This core carries the magnetic flux through the rotor of a four-pole, 50 Hz cage motor of 550 W. It turns at about 1,370 rpm inside a stator 65 mm long, with a 75 mm bore and 24 slots. It sits on a shaft seat of 26.03 js6, 65 mm long, against a 28 mm shoulder. An aluminium cage will be cast through it and needs at least 1,000 mm2 of bar section in all. The core passes on 3.8 N m in steady running; allow 12 N m for starting. Production is 4,000 a year.

The flux changes in the turning iron, so the core is a stack of 0.5 mm electrical sheets, 130 for the 65 mm length, stamped and interlocked.

It has 22 slots, not 24, so its teeth never all face the stator's teeth at once. For the same reason the stack is twisted by 15 degrees, one stator slot. Each slot runs from a radius of 21 to 36.2 mm and widens from 1.4 to 5.4 mm. That gives 51.7 mm2, or 1,137 mm2 in all, and leaves teeth of nearly even width, 4.6 to 4.9 mm. A bridge of 0.9 mm closes each slot, so the cast metal can't run into the air gap.

The outside is ground to 74.4 mm after casting, for a gap of 0.3 mm. The 26 mm bore is a press fit. At the loosest, 0.017 mm, it still holds some 300 N m, so there is no key.

The part in CadQuery (millimetres):

```python
"""Rotor core."""

import cadquery as cq

CORE_L = 65
STATOR_BORE = 75
AIR_GAP = 0.3
ROTOR_SEAT = 26
BARS = 22
BAR = [(21, -0.7), (36.2, -2.7), (36.2, 2.7), (21, 0.7)]
SKEW = 15


def rotor_bars():
    bar = cq.Workplane("XY").polyline(BAR).close().twistExtrude(CORE_L, SKEW).val()
    return cq.Workplane("XY").polarArray(0, 0, 360, BARS).eachpoint(lambda loc: bar.moved(loc))


grind = 0

core = (
    cq.Workplane("XY")
    .circle((STATOR_BORE - 2 * AIR_GAP + grind) / 2)
    .circle((ROTOR_SEAT - grind) / 2)
    .extrude(CORE_L)
    .cut(rotor_bars())
)

result = core
```
